The magnet ring of a frameless motor has a 72 mm bore and is 29 mm long, but the steel shaft that it must drive is only 42.94 mm across at that place. Design the piece that joins them and keeps them on one axis. The shaft has a collar 46 mm in diameter, whose face is the datum. The magnet ring starts level with that face and runs 29 mm away from it. The motor gives up to 4.4 N m and reverses often at up to about 2,100 rpm, so low inertia helps. The space is dry and closed. Yearly need: 6,000.

This is a thick sleeve, and weight is what counts. In 6061 aluminium it comes to about 0.2 kg, where steel would be 0.6, and it turns from bar in simple cuts.

I bond both fits. At 4.4 N m the glue on the 43 mm bore sees 4,400 / 21.5 = 205 N over 3,900 mm², about 0.05 MPa, so keys or screws would add nothing. The bore is 43 and the outside 71.94, which leaves 0.03 mm a side for adhesive at each.

A lip 2 mm high and 2 mm long stands at the collar end, and the magnet ring is pushed against it. Inside the lip a 49 mm recess clears the 46 mm collar, so the hub's own face sits on the collar and sets its place along the shaft. The leading edges have 0.5 mm chamfers.

The model, in FreeCAD:

```python
"""Large rotor hub."""

import math
import FreeCAD as App
import Part
from FreeCAD import Vector

LEAD = 0.5  # lead-in chamfer
EDGE = 0.3  # broken edge
BOND = 0.03  # a side, for adhesive
MAGNET_OVER = 2

# Motor and shaft
stack = 25
rotor_bore = 72
journal = 40


def chamfered(points):
    """A run of (r, z) corners; a third number chamfers that corner."""
    out = []
    for k, p in enumerate(points):
        if len(p) == 2:
            out.append(p)
            continue
        for q in (points[k - 1], points[(k + 1) % len(points)]):
            share = p[2] / math.dist(p[:2], q[:2])
            out.append((p[0] + (q[0] - p[0]) * share, p[1] + (q[1] - p[1]) * share))
    return out


def half_section(outer, inner):
    """The face of a turned piece, from its outer and inner contours, both with z rising."""
    points = [Vector(r, 0, z) for r, z in chamfered([*outer, *inner[::-1]])]
    return Part.Face(Part.makePolygon(points + points[:1]))


def rotor_hub_contours():
    """z = 0 lies on the shaft's collar."""
    seat, bore, long = rotor_bore / 2 - BOND, journal / 2 + 1.5, stack + 2 * MAGNET_OVER
    outer = [(seat + 2, -2, EDGE), (seat + 2, 0, EDGE), (seat, 0), (seat, long, LEAD)]
    inner = [(bore + 3, -2, EDGE), (bore + 3, 0), (bore, 0, LEAD), (bore, long, EDGE)]
    return outer, inner


def rotor_hub():
    return half_section(*rotor_hub_contours()).revolve(Vector(0, 0, 0), Vector(0, 0, 1), 360)


result = rotor_hub()
Part.show(result)
```
